This cover closes the top of a servo's gearbox against rain and dust and holds three shaft ends. From the centre of its seam face (y along, z up): at y = 19 a 12 x 32 x 10 ball bearing starts at z = 12.3, must slide in and brings 2.84 kN, with a 12 x 18 x 3 lip seal above it; at y = -7.1 a 7 mm pin reaches z = 21.5 and brings 3.2 kN through a 12 x 7.5 steel insert; at y = -26.7 an 8 x 6 bush takes 1.3 kN. Shims on the last two axes end at z = 12.5, and a 32.7 mm gear turns round the pin below them. The case is a 90 mm circle cut to 48, with M3 threads at x = ±20, y = -35, 8 and 35, 3 mm dowels 13 high at ±(15, 37.5), and a 1 mm seal cord 1.4 inside its edge. The output horn starts at z = 27.6. We need 1,000 a year.

Three shaft ends must line up with the case below, so all their seats are cut from the seam side in one piece of 6061-T6. It is milled, tumbled and anodised; 1,000 a year does not justify a casting that would need the same seats machined.

The ceiling lies 12.5 mm above the seam, where the shims end. The bearing seat is 32.01 mm, so the cover lifts off its bearing, and it is relieved to 27 mm over the inner ring. The lip seal sits directly above under a 1 mm shelf. Dowel holes 13.3 mm deep guide the cover before the bearing enters.

The screws lie inside the seal cord, so their 3.2 mm holes leave a seat for sealing rings under the heads. Two ceiling pockets, 12.4 x 36 x 10.5 mm, save about 24 g; they leave a 1.9 mm roof and stay 2 mm from the screw counterbores. The top carries a raised rib pattern 1 mm high, and the boss ends at 26.9 mm, below the horn.

The model, in FreeCAD:

```python
"""Gear cover. Heights are above the bottom face of the closed case; the seam face lies at z = 82.5."""

import FreeCAD as App
import Part
from FreeCAD import Vector

CASE_L, CASE_W, CASE_H = 90, 48, 109.4  # the plan is a circle of CASE_L cut to CASE_W
CORNER_R = 2
EDGE_BREAK = 0.3
UPPER_SEAM = 82.5
RELIEF = 1  # height of the rib pattern, and of the boss on it
PATTERN_Z = CASE_H - RELIEF
TOP_Z = PATTERN_Z - RELIEF
BOSS_D, DISC_D, SPINE_W = 26, 37, 15
RIB_L, RIB_W, RIB_PITCH, RIBS, RIB_FRONT = 40, 8, 14, 3, -32
RIB_R, PATTERN_FILLET = 0.8, 1.3
RAMP_L = 7
OUTPUT_Y = 19
SCREW_X, SCREW_Y, SIDE_SCREW_Y = 20, 35, 8
CORNER_SCREWS = [(x, y) for y in (-SCREW_Y, SCREW_Y) for x in (-SCREW_X, SCREW_X)]
COVER_SCREWS = CORNER_SCREWS + [(x, SIDE_SCREW_Y) for x in (-SCREW_X, SCREW_X)]
HEAD_BORE_D, HEAD_BORE_DEPTH = 5.8, 3.4
# gears: module, teeth
PINION_2, WHEEL_2 = (0.4, 25), (0.4, 73)
PINION_4, WHEEL_4 = (0.9, 15), (0.9, 43)
LEAD_IN, FINE_LEAD_IN = 0.3, 0.2


def centres(pinion, wheel):
    return pinion[0] * (pinion[1] + wheel[1]) / 2


MIDDLE_Y = OUTPUT_Y - centres(PINION_4, WHEEL_4)
END_Y = MIDDLE_Y - centres(PINION_2, WHEEL_2)
DECK_Z = 51.5
CEILING_Z = 95
COVER_BUSH_D, COVER_BUSH_L = 8, 6
MIDDLE_PIN_L = 60
PIN_END_ROOM = 1.5
SLIP = 0.02
PIN_PRESS = 0.01
INSERT_D = 12
INSERT_L = 7.5
MIDDLE_PIN_Z = DECK_Z - INSERT_L
PIN_ROOM_D, PIN_ROOM_TOP = 7.5, MIDDLE_PIN_Z + MIDDLE_PIN_L + PIN_END_ROOM
PILOT_UNDER, PILOT_PAST = 0.2, 1  # a reamed hole's drill is so much smaller and deeper
OUTPUT_ROOM_R, TRAIN_ROOM_R, TRAIN_ROOM_END = 20.3, 15.5, -42.1
SIDE_ROOM_Y, SIDE_ROOM_L = -13.5, 41  # the gear room is widened between the cover screws
VAULT_X, VAULT_Y, VAULT_W, VAULT_L, VAULT_R, VAULT_DEPTH = 14.4, -13.5, 12.4, 36, 6, 10.5  # pockets in the cover's ceiling
BEARING_D = 32
BEARING_W = 10
BEARING_CLEAR_D = 27
BEARING_RELIEF = 0.3
BEARING_SLIDE = 0.01
SHAFT_HOLE_D = 12.3
SHAFT_SEAL_D = 18
SHAFT_SEAL_TOP = CASE_H - 1
SHAFT_SEAL_Z = CEILING_Z + BEARING_W + BEARING_RELIEF  # the mouth of its seat
BAY_W = 42
BAY_R = 6.5
M3_CLOSE = 3.2
COVER_DOWEL_D, COVER_DOWEL_HOLE = 3, 13.3
COVER_DOWEL_PLACES = [(side * 15, side * 37.5) for side in (-1, 1)]


def spots(points, z, up=True):
    """Places on a face at height z that looks up or down."""
    turn = App.Rotation(Vector(1, 0, 0), 0 if up else 180)
    return [App.Placement(Vector(x, y, z), turn) for x, y in points]


def sink(body, tool, places):
    """Cut the tool from the body at each place."""
    return body.cut([tool.transformed(place.toMatrix()) for place in places])


def upright_edges(prism):
    return [e for e in prism.Edges if e.BoundBox.ZLength > 0.5]


def edges_at(shape, z):
    return [e for e in shape.Edges if abs(e.CenterOfMass.z - z) < 0.01]


def rounded_block(x, y, z, length, width, height, radius):
    """A block with rounded upright edges, centred on (x, y) and standing on z."""
    block = Part.makeBox(length, width, height, Vector(x - length / 2, y - width / 2, z))
    return block.makeFillet(radius, upright_edges(block))


def case_block():
    height = TOP_Z - UPPER_SEAM
    block = Part.makeCylinder(CASE_L / 2, height, Vector(0, 0, UPPER_SEAM))
    block = block.common(Part.makeBox(CASE_W, 2 * CASE_L, height, Vector(-CASE_W / 2, -CASE_L, UPPER_SEAM)))
    block = block.makeFillet(CORNER_R, upright_edges(block))
    return block.makeChamfer(EDGE_BREAK, edges_at(block, TOP_Z))


def raised_pattern():
    """The raised pattern on the gear cover: disc, spine and cross ribs."""
    disc = Part.makeCylinder(DISC_D / 2, RELIEF, Vector(0, OUTPUT_Y, TOP_Z))
    spine = Part.makeBox(
        SPINE_W, OUTPUT_Y - RIB_FRONT + RAMP_L, RELIEF, Vector(-SPINE_W / 2, RIB_FRONT - RAMP_L, TOP_Z)
    )
    ribs = [
        rounded_block(0, RIB_FRONT + RIB_W / 2 + k * RIB_PITCH, TOP_Z, RIB_L, RIB_W, RELIEF, RIB_R)
        for k in range(RIBS)
    ]
    pattern = disc.multiFuse([spine] + ribs).removeSplitter()
    inner = [
        e
        for e in upright_edges(pattern)
        if abs(e.CenterOfMass.x) < DISC_D / 2 - 1 and e.CenterOfMass.y > RIB_FRONT - 1
    ]
    pattern = pattern.makeFillet(PATTERN_FILLET, inner)

    # the spine runs out in a ramp
    start = Vector(-RIB_L / 2, RIB_FRONT - RAMP_L, TOP_Z)
    ramp = Part.makePolygon([
        start,
        Vector(-RIB_L / 2, RIB_FRONT, PATTERN_Z),
        Vector(-RIB_L / 2, RIB_FRONT - RAMP_L, PATTERN_Z),
        start,
    ])
    return pattern.cut(Part.Face(ramp).extrude(Vector(RIB_L, 0, 0)))


def gear_room():
    height = CEILING_Z - UPPER_SEAM
    output_room = Part.makeCylinder(OUTPUT_ROOM_R, height, Vector(0, OUTPUT_Y, UPPER_SEAM))
    end_y = TRAIN_ROOM_END + TRAIN_ROOM_R
    a = Vector(-TRAIN_ROOM_R, OUTPUT_Y, UPPER_SEAM)
    b = Vector(-TRAIN_ROOM_R, end_y, UPPER_SEAM)
    c = Vector(TRAIN_ROOM_R, end_y, UPPER_SEAM)
    d = Vector(TRAIN_ROOM_R, OUTPUT_Y, UPPER_SEAM)
    outline = Part.Wire([
        Part.LineSegment(a, b).toShape(),
        Part.Arc(b, Vector(0, TRAIN_ROOM_END, UPPER_SEAM), c).toShape(),
        Part.LineSegment(c, d).toShape(),
        Part.LineSegment(d, a).toShape(),
    ])
    train_room = Part.Face(outline).extrude(Vector(0, 0, height))
    side_room = rounded_block(0, SIDE_ROOM_Y, UPPER_SEAM, BAY_W, SIDE_ROOM_L, height, BAY_R)
    return output_room.multiFuse([train_room, side_room]).removeSplitter()


def seat(d, depth, lead=LEAD_IN):
    """A flat-bottomed bore with a lead-in, sunk from z = 0."""
    bore = Part.makeCylinder(d / 2, depth, Vector(0, 0, -depth))
    if lead:
        bore = bore.fuse(Part.makeCone(d / 2 - 0.1, d / 2 + lead, lead + 0.1, Vector(0, 0, -lead - 0.1)))
    return bore


def reamed(d, depth, lead=FINE_LEAD_IN):
    return seat(round(d, 1) - PILOT_UNDER, depth + PILOT_PAST, 0).fuse(seat(d, depth, lead))


def screw_passage(length):
    """Counterbore and clearance hole of a case screw."""
    return seat(HEAD_BORE_D, HEAD_BORE_DEPTH, 0).fuse(seat(M3_CLOSE, length, 0))


boss = Part.makeCylinder(BOSS_D / 2, RELIEF, Vector(0, OUTPUT_Y, PATTERN_Z))
boss = boss.makeChamfer(EDGE_BREAK, edges_at(boss, CASE_H))
cover = case_block().fuse(raised_pattern()).fuse(boss).removeSplitter()

cover = sink(cover, screw_passage(TOP_Z - UPPER_SEAM), spots(COVER_SCREWS, TOP_Z))
cover = cover.cut(gear_room())
for x in (-VAULT_X, VAULT_X):
    cover = cover.cut(rounded_block(x, VAULT_Y, CEILING_Z, VAULT_W, VAULT_L, VAULT_DEPTH, VAULT_R))

# bearing seat and relief over its inner ring
output = spots([(0, OUTPUT_Y)], CEILING_Z, up=False)
cover = sink(cover, seat(BEARING_D + BEARING_SLIDE, BEARING_W), output)
cover = sink(cover, seat(BEARING_CLEAR_D, BEARING_W + BEARING_RELIEF, 0), output)
cover = sink(cover, seat(SHAFT_HOLE_D, CASE_H - UPPER_SEAM, 0), output)

# the lip seal's seat
cover = sink(
    cover, seat(SHAFT_SEAL_D, SHAFT_SEAL_TOP - SHAFT_SEAL_Z), spots([(0, OUTPUT_Y)], SHAFT_SEAL_Z, up=False)
)

middle = spots([(0, MIDDLE_Y)], CEILING_Z, up=False)
cover = sink(cover, seat(INSERT_D, INSERT_L), middle)
cover = sink(cover, seat(PIN_ROOM_D, PIN_ROOM_TOP - CEILING_Z, 0), middle)

cover = sink(cover, seat(COVER_BUSH_D, COVER_BUSH_L), spots([(0, END_Y)], CEILING_Z, up=False))

cover = sink(
    cover,
    reamed(COVER_DOWEL_D + PIN_PRESS + SLIP, COVER_DOWEL_HOLE, LEAD_IN),
    spots(COVER_DOWEL_PLACES, UPPER_SEAM, up=False),
)

result = cover.removeSplitter()
Part.show(result)
```
